Design the right-hand wall of a small walking robot's frame. It joins base, face panel, roof and battery plate, and carries nothing that turns. The robot weighs 117 g; 20,000 a year.

Datum: bottom front corner of the face panel, y back, z up.

- Base: its top runs through the datum and falls 7 degrees toward the rear. Slots are centred 4.7 mm ahead and 52 mm behind, along it.
- Face panel: y 0 to 3, slot at z 42.8. An open slot 12 mm high at its foot lets this part through to the front.
- Roof: underside at z 77.4, slot at y 18.
- Battery plate: front face at y 32, slot at z 45.3.

These panels are 3 mm thick and their slots 3.2 mm wide, the closed ones 11.2 mm long.

A 7.8 mm neck turns at y 19, z 59.5. The gearbox may have a 4 mm peg 11 mm below it. Pupils must reach motor terminals at z 7, y 13 and 25, from outside. A battery holder fills the space behind y 38 above z 14.3.

Five joints in one plane suit a single laser-cut panel of 3 mm plywood. Each joint is an 11 mm tab, 2.5 mm long, with a 1.5 mm slit. A 2.3 mm screw driven end-on cuts its thread there and pulls the neighbour onto the tab's shoulders. The slit runs 4.5 mm into the panel.

The front base slot is centred ahead of the face panel, so the front leg continues through that panel as a toe 11.8 mm high. The base tabs are turned 7 degrees to stand square to the base.

Between the legs I open an arch, 11 mm wide and up to z 33.5, that flares toward the bottom and exposes both motor terminals. It leaves columns of 10.5 mm in front and 7.5 mm behind. The rear foot stays under a ledge at z 13.7, 0.6 mm below the battery holder.

The neck gets a 9 mm hole, 0.6 mm clear all round, and the peg a 4.5 mm one.

The model, in CadQuery:

```python
"""Side plate. Toe, front leg, arch that bares the motor terminals, rear leg, and five tabs.

Drawn flat: from the face panel's bottom front corner x runs back and y up; the thickness is along z.
"""

import math

import cadquery as cq

PLY = 3
TAB_W = 11
TAB_SHORT = 0.5  # the tab ends under the face, so that the screw head clamps on thin stock too
TAB_LEAD = 0.4  # lead-in on the tab's corners
SLIT_W = 1.5
SLIT_DEPTH = 7.5  # from the face that the screw head bears on
FOOT_TABS_Y = (-4.7, 52)
LEAN = 7
SIDE_REAR = 32
ROOF_Z = 77.4
LEDGE_Z, LEDGE_END = 13.7, 46
ARCH_W, ARCH_TOP, ARCH_R = 11, 33.5, 3
ARCH_FRONT_KNEE, ARCH_REAR_KNEE, ARCH_KNEE_R = 10, 13, 6
FRONT_HEEL_Y = 2
REAR_TOE_Y = 41.8
REAR_TIP_Y, REAR_TIP_R = 68.5, 3.3
TOE_H, TOE_TIP_Y, TOE_R = 11.8, -15.5, 2.3
TOE_ARC_R = 19
CHEST_TAB_Z = 42.8
REAR_TAB_Z = 45.3
ROOF_TAB_Y = 18
SHAFT_Y, SHAFT_Z = 19, 59.5
SHAFT_HOLE_D, PEG_HOLE_D = 9, 4.5  # the neck turns 0.6 clear of the wood
PEG_Z = -11


def level(y):
    """A point of the side plate that lies on the base, y along it."""
    lean = math.radians(LEAN)
    return (y * math.cos(lean), -y * math.sin(lean))


def corners(*points):
    """Selects the upright edges at the outline's given corners."""
    selector = cq.selectors.NearestToPointSelector((*points[0], PLY / 2))
    for point in points[1:]:
        selector = selector + cq.selectors.NearestToPointSelector((*point, PLY / 2))
    return selector


def slit_tabs(plate, places):
    """Adds to the plate a slit tab at each place (x, y, angle), pointing along that place's y."""
    half, end = TAB_W / 2, PLY - TAB_SHORT
    tab = (
        cq.Workplane("XY")
        .polyline([(-half, -SLIT_W), (half, -SLIT_W), (half, end - TAB_LEAD), (half - TAB_LEAD, end),
                   (TAB_LEAD - half, end), (-half, end - TAB_LEAD)])
        .close()
        .extrude(PLY)
    )
    slit = cq.Workplane("XY").center(0, PLY - SLIT_DEPTH / 2).rect(SLIT_W, SLIT_DEPTH).extrude(PLY)
    for x, y, angle in places:
        place = cq.Location((x, y, 0), (0, 0, 1), angle)
        plate = plate.union(cq.Workplane(obj=tab.val().moved(place)))
        plate = plate.cut(cq.Workplane(obj=slit.val().moved(place)))
    return plate


arch_front, arch_rear = SHAFT_Y - ARCH_W / 2, SHAFT_Y + ARCH_W / 2
front_knee, rear_knee = (arch_front, ARCH_FRONT_KNEE), (arch_rear, ARCH_REAR_KNEE)
arch_top = [(arch_front, ARCH_TOP), (arch_rear, ARCH_TOP)]
side = (
    cq.Workplane("XY")
    .polyline([level(TOE_TIP_Y), level(FRONT_HEEL_Y), front_knee, *arch_top, rear_knee,
               level(REAR_TOE_Y), level(REAR_TIP_Y), (LEDGE_END, LEDGE_Z), (SIDE_REAR, LEDGE_Z),
               (SIDE_REAR, ROOF_Z), (PLY, ROOF_Z), (PLY, TOE_H), (0, TOE_H)])
    .radiusArc(level(TOE_TIP_Y), -TOE_ARC_R)
    .close()
    .moveTo(SHAFT_Y, SHAFT_Z)
    .circle(SHAFT_HOLE_D / 2)
    .moveTo(SHAFT_Y, SHAFT_Z + PEG_Z)
    .circle(PEG_HOLE_D / 2)
    .extrude(PLY)
)
side = side.edges(corners(level(TOE_TIP_Y))).fillet(TOE_R)
side = side.edges(corners(level(REAR_TIP_Y))).fillet(REAR_TIP_R)
side = side.edges(corners(*arch_top)).fillet(ARCH_R)
side = side.edges(corners(front_knee, rear_knee)).fillet(ARCH_KNEE_R)
side = slit_tabs(side, [(PLY, CHEST_TAB_Z, 90), (ROOF_TAB_Y, ROOF_Z, 0), (SIDE_REAR, REAR_TAB_Z, -90),
                        *[(*level(y), 180 - LEAN) for y in FOOT_TABS_Y]])

result = side
```
